- Steadies the pin that locks a lathe spindle while its chuck is unscrewed.
- Datum: the column's steel wall, and the spindle axis square to it.
- The pin is vertical, below the spindle, with its axis 14 mm from the wall. Its shank is 12.7 mm and begins 68 mm below the spindle axis when unlocked. An M12 thread above the shank runs in a bearing cap, 25.5 to 53.5 mm below the spindle axis.
- The pin travels 7 mm to lock and must also unscrew and drop out downward.
- A hand may push the grip sideways with 100 N, 158 mm below the spindle axis.
- A faceplate's rim turns 70 mm from the wall; stay well inside that.
- Dusty workshop. 300 a year.

The thread already places the pin, so this piece only has to catch it when the grip is pushed aside. It should therefore sit close under the cap and leave the pin free in normal use.

I make it a small block of 12.7 mm S235 plate, cut by laser, drilled, and welded to the wall 1.5 mm below the cap. The hole is 13.5 mm. That leaves 0.4 mm around the shank when the pin is locked, and 0.75 mm around the thread's end when it is out. A block placed by eye can stray by 1 mm and bind the pin, so a jig pin on the lock pin's axis, close in the hole, must hold the block while it is welded.

While the thread is new, its play decides whether a 100 N push reaches the block. An M12 thread of the usual 6H/6g fit has at most 0.38 mm of play. The locked pin has 28 mm of thread in the cap, and the block's lower edge lies 28 mm below the middle of it, so the pin swings up to 0.39 mm there. That all but fills the 0.4 mm gap, and the pin's bending or a block slightly off centre takes up the rest, so with a slack thread the pin may touch the block from the start. A closer thread carries the push alone: 100 × 104.5 N mm on a core of 94 mm³ is 111 MPa, which steel bears.

Once the pin bears on the block, as it will when the thread has worn, the push turns the pin about the middle of its thread and loads the block with 100 × 118 / 22, about 540 N. At 14 mm from the wall this is 7.6 N m, or 5 MPa across the 26 mm width. The block reaches 26 mm out, and its outer corners are rounded.

CAD program (FreeCAD, mm):

```python
"""Lock pin guide. The block under the bearing cap through which the lock pin passes.

x = 0 is the wall, y = 0 lies under the spindle axis, and z = 0 is the block's underside, 67.7 below that axis.
"""

import FreeCAD as App
import Part
from FreeCAD import Vector

PL13 = 12.7
LOCK_X = 14
LOCK_GUIDE_W = 26
LOCK_GUIDE_L = 26
LOCK_GUIDE_HOLE = 13.5
CORNER_R = 3

block = Part.makeBox(LOCK_GUIDE_L, LOCK_GUIDE_W, PL13, Vector(0, -LOCK_GUIDE_W / 2, 0))
corners = [
    e for e in block.Edges
    if abs(e.CenterOfMass.x - LOCK_GUIDE_L) < 1e-6 and abs(e.CenterOfMass.z - PL13 / 2) < 1e-6
]
block = block.makeFillet(CORNER_R, corners)

hole = Part.makeCylinder(LOCK_GUIDE_HOLE / 2, PL13, Vector(LOCK_X, 0, 0))

result = block.cut(hole)
Part.show(result)
```
